A patrol robot carries its camera masts on two inner steel frames, which stand on an aluminium deck. Under the deck, cross members tie the hull's two webs together and hold these frames down.

Requirements:
- Span between the webs' inner faces, 394 mm apart, and be welded to both.
- Lie against the underside of the 4 mm deck.
- Take one M6 screw at 137 mm to each side of the middle. Some come through a 6 mm foot and the deck and are 20 mm long; others hold only the deck and are 12 mm long.
- Carry about 400 N up or down at each screw when the robot jolts and sways.
- Leave room for cables below.
- 160 are needed a year.

Flat bar does this job with two saw cuts and two threads, so I use S235, 30 x 8 mm and 394 mm long, welded at its ends to the webs.

The load sits 60 mm from each end. Taken as simply supported, the bar sees 400 N x 60 mm = 24 N m. Beside the 6 mm hole, 24 mm of width remains: 24 x 8² / 6 = 256 mm³, so the stress is 94 MPa, well below the steel's 235 MPa yield.

The 8 mm thickness also gives the M6 screws up to eight turns of thread, so no loose nuts are needed under a closed deck. The threads are tapped from a template after welding, because welding would shift them. The bar is then powder-coated with the frame, with plugs in the threads to keep the powder out.

The model, in build123d:

```python
"""Cross bar."""

from build123d import *

def four(x, y):
    return [(-x, -y), (x, -y), (x, y), (-x, y)]


def both(points):
    return [(side * u, v) for side in (-1, 1) for u, v in points]


FRAME_T = 3
WEB_X = 200  # outer face of the frame's webs
WEB_IN = WEB_X - FRAME_T
CROSS_W = 30
CROSS_T = 8
MAST_X = 185
PLATE_SCREWS = four(48, 48)
LADDER_X = MAST_X - PLATE_SCREWS[2][0]  # the mast frames stand under the masts' inner screws


def top(z):
    """A plane that looks up; its coordinates are x, y."""
    return Plane.XY.offset(z)


def pads(plane, points, size, height, r=0, mode=Mode.ADD):
    """Round (size: a diameter) or rectangular pads that rise from the plane."""
    with BuildSketch(plane) as sketch:
        with Locations(*points):
            if not isinstance(size, tuple):
                Circle(size / 2)
            elif 2 * r == min(size):
                SlotOverall(max(size), min(size), rotation=90 * (size[1] > size[0]))
            elif r:
                RectangleRounded(*size, r)
            else:
                Rectangle(*size)
    extrude(sketch.sketch, amount=height, dir=plane.z_dir, mode=mode)


def holes(plane, points, size, depth, r=0):
    """Holes or windows that go down from the plane."""
    pads(plane, points, size, -depth, r, Mode.SUBTRACT)


ORIGIN = [(0, 0)]
CROSS_HOLES = both([(LADDER_X, 0)])

with BuildPart() as part:
    pads(top(0), ORIGIN, (2 * WEB_IN, CROSS_W), CROSS_T)
    holes(top(CROSS_T), CROSS_HOLES, 6, CROSS_T)

result = part.part
```
